Between a gripper's air chamber and its greased crank cavity, the piston rod needs a guide that also seals. It must come out downward over the rod, with no screws to undo.

Heights are from the downward-facing shoulder in the steel body. Above it is a 24 mm bore with a lead-in; the bore's wall is unbroken only up to 6.5, where the cavity's floor begins, and is free to 10.5. Below it is a 38 mm recess.

A spring, 33 mm outside and 25.4 mm inside, pushes up from below with 293 to 488 N and needs centring. The rod is 13.96 mm and moves 8 mm. Use O-rings 14 × 2 on the rod and 21 × 1.5 outside, and a cased wiper 14 × 20, 3 mm in the case and 4.5 mm overall.

There is 6 bar below, with grease and some coolant above. 300 a year.

Spring and air both push upward, so a plain flange under the shoulder is enough to hold the piece. It is 33 mm across and 2 mm thick.

CuSn12 bronze runs well on a chromed rod. The piece is turned, with the bore and outside diameter made in one chucking to keep them true. The 14 mm bore guides the rod over 19 mm, less a 2.5 mm seal groove. That groove squeezes the rod ring by about 12%.

The outer ring's groove lies 2.5 to 4.5 mm above the shoulder, where the body's bore is still unbroken. The nose continues to 8.5 mm, 2 mm above the cavity's floor, and holds the wiper. The wiper's lip ends at 10 mm, 3.5 mm above that floor.

Below the flange, the 23.96 mm outside diameter carries on for 11.5 mm and centres the spring.

The part in CadQuery (millimetres):

```python
"""Rod bushing. Spring and air both press its flange onto the body; with the piston off, it pulls out over the rod."""

import cadquery as cq

FIT = 0.04  # play of running and locating fits, taken off the inner piece
EDGE = 0.6  # chamfer of outer edges
ROD_GROOVE = (17.5, 2.5)
BUSH_GROOVE = (21.6, 2)
WIPER_D = 20
WIPER_CASE = 3
ROD_D = 14
BUSH_D, BUSH_NOSE, BUSH_TAIL, BUSH_FLANGE = 24, 8.5, 13.5, 2  # heights from the face on which the flange seats
ROD_GROOVE_Z, BUSH_GROOVE_Z = 1, 2.5
SPRING_D = 33

flange = cq.Workplane("XY").circle(SPRING_D / 2).extrude(-BUSH_FLANGE)
rod_groove = (
    cq.Workplane("XY", origin=(0, 0, ROD_GROOVE_Z))
    .circle(ROD_GROOVE[0] / 2)
    .extrude(ROD_GROOVE[1])
)
bush_groove = (
    cq.Workplane("XY", origin=(0, 0, BUSH_GROOVE_Z))
    .circle(BUSH_D)
    .circle(BUSH_GROOVE[0] / 2)
    .extrude(BUSH_GROOVE[1])
)

bushing = (
    cq.Workplane("XY", origin=(0, 0, -BUSH_TAIL))
    .circle((BUSH_D - FIT) / 2)
    .extrude(BUSH_TAIL + BUSH_NOSE)
    .faces("<Z or >Z")
    .edges()
    .chamfer(EDGE)
    .union(flange)
    .faces(">Z")
    .workplane(origin=(0, 0, BUSH_NOSE))
    .cboreHole(ROD_D, WIPER_D, WIPER_CASE)
    .cut(rod_groove)
    .cut(bush_groove)
)

result = bushing
```
